Design the block that holds the fixed lower arm of a spot welder and feeds it 3,500 A continuous. Datum is the arm's axis at the case's front face, with x to the rear. The 40 mm arm must slide by hand when released from the front; its tip takes 3.2 kN downward at x = -180 or 1.3 kN at x = -500, where the arm's tail ends at x = 50. Steel faces 52 mm apart, with shims, hold the block by 11 mm holes at x = 38 and 76, 29 mm above and below the axis. A copper bar lies on its top, 38 mm above the axis, with two M8 screws at x = 53, 14 mm either side of the middle. Two 12 mm hoses pass the front face 45 mm below the axis, and the arm's hose fittings may come back to x = -66. Sparks and water reach the front. 200 a year.

The block is both a bearing for the arm's moment and a conductor, so I mill it from brass C360, which machines fast and needs no plating. It is 50 mm wide and 114 mm long, from x = -28 to 86.

A 4 mm slit runs through the top wall from the front and ends in a 6 mm drilled root centred at x = 26. One M8 screw at x = -16, outside the case, closes it. The loaded arm bears down on the bottom at the front and up on the top at the rear. Neither place is slit, and even at the longest reach 21 mm of arm lies under the uncut top.

M10 threads enter from both sides, four a side. The worst moment about them, 3.2 kN × 237 mm, puts about 3 kN on each.

Ahead of x = 24 the underside rises from 38 to 25 mm below the axis, which clears the hoses by 14 mm. The walls beside the bore are only 5 mm thick and need a proof test.

The model, in CadQuery:

```python
"""Lower clamp."""

import cadquery as cq

ARM_D = 40
LEAD = 0.5
CLAMP_W, CLAMP_IN, CLAMP_OUT = 50, 38, 25
CLAMP_FRONT, CLAMP_STEP, CLAMP_REAR, CLAMP_STEP_R = -28, 24, 86, 11
CLAMP_SLIT, CLAMP_ROOT_X, CLAMP_ROOT_D = 4, 26, 6  # the slit ends in a drilled root
PINCH_X, PINCH_Z, PINCH_SEAT = -16, 28, 9.5
CLAMP_BOLTS = [(x, z) for x in (38, 76) for z in (-29, 29)]
BUS_X = 53
LUG_Y = 14
LUG_TAP = 16
COARSE = {3: 0.5, 4: 0.7, 5: 0.8, 6: 1, 8: 1.25, 10: 1.5, 12: 1.75}
CLEAR = {3: 3.4, 4: 4.5, 5: 5.5, 6: 6.6, 8: 9, 10: 11}
POINT = 0.3  # length of a 118 degree drill point, in diameters
DOWN = (0, 0, -1)
REAR = (1, 0, 0)


def core_of(d, depth):
    """Diameter and depth of the drilling under a thread."""
    pitch = COARSE[d]
    return round((d - pitch) * 10 + 0.01) / 10, depth + 3 * pitch


def flat(at, way, d, depth):
    return cq.Solid.makeCylinder(d / 2, depth, cq.Vector(at), cq.Vector(way))


def bore(at, way, d, depth, lead):
    mouth = cq.Solid.makeCone(d / 2 + lead, d / 2, lead, cq.Vector(at), cq.Vector(way))
    return flat(at, way, d, depth).fuse(mouth)


def drill(at, way, d, depth):
    tip = cq.Vector(at) + cq.Vector(way) * depth
    return flat(at, way, d, depth).fuse(cq.Solid.makeCone(d / 2, 0, POINT * d, tip, cq.Vector(way)))


def tap(at, way, d, depth):
    return flat(at, way, d, depth).fuse(drill(at, way, *core_of(d, depth)))


# (x, z, corner radius)
CLAMP_OUTLINE = [(CLAMP_FRONT, -CLAMP_OUT, 1.5), (CLAMP_STEP, -CLAMP_OUT, CLAMP_STEP_R), (CLAMP_STEP, -CLAMP_IN, 1.5),
                 (CLAMP_REAR, -CLAMP_IN, 1.5), (CLAMP_REAR, CLAMP_IN, 1.5), (CLAMP_FRONT, CLAMP_IN, 1.5)]


def clamp_holes(hand, lug_x):
    """hand: the side (+1 or -1 in y) from which the pinch screw goes in."""
    side, way = hand * CLAMP_W / 2, (0, -hand, 0)
    jaw = (CLAMP_W - CLAMP_SLIT) / 2
    return [bore((CLAMP_FRONT, 0, 0), REAR, ARM_D, CLAMP_REAR - CLAMP_FRONT, LEAD),
            flat((PINCH_X, side, PINCH_Z), way, 14, PINCH_SEAT),
            drill((PINCH_X, side, PINCH_Z), way, CLEAR[8], jaw + 1),
            tap((PINCH_X, -side, PINCH_Z), (0, hand, 0), 8, jaw + 1),
            drill((CLAMP_ROOT_X, 0, CLAMP_IN), DOWN, CLAMP_ROOT_D, CLAMP_IN - ARM_D / 2 + 1),
            *[tap((x, s * CLAMP_W / 2, z), (0, -s, 0), 10, 22) for s in (-1, 1) for x, z in CLAMP_BOLTS],
            *[tap((lug_x, y, CLAMP_IN), DOWN, 8, LUG_TAP) for y in (-LUG_Y, LUG_Y)]]


part = (
    cq.Workplane("XZ")
    .polyline([(x, z) for x, z, _ in CLAMP_OUTLINE])
    .close()
    .extrude(CLAMP_W / 2, both=True)
)
for x, z, radius in CLAMP_OUTLINE:
    part = part.edges("|Y").edges(cq.selectors.NearestToPointSelector((x, 0, z))).fillet(radius)

for hole in clamp_holes(1, BUS_X):
    part = part.cut(hole)

slit = cq.Workplane("XY", origin=(CLAMP_FRONT, 0, 0)).box(
    CLAMP_ROOT_X - CLAMP_FRONT, CLAMP_SLIT, CLAMP_IN, centered=(False, True, False)
)
result = part.cut(slit)
```
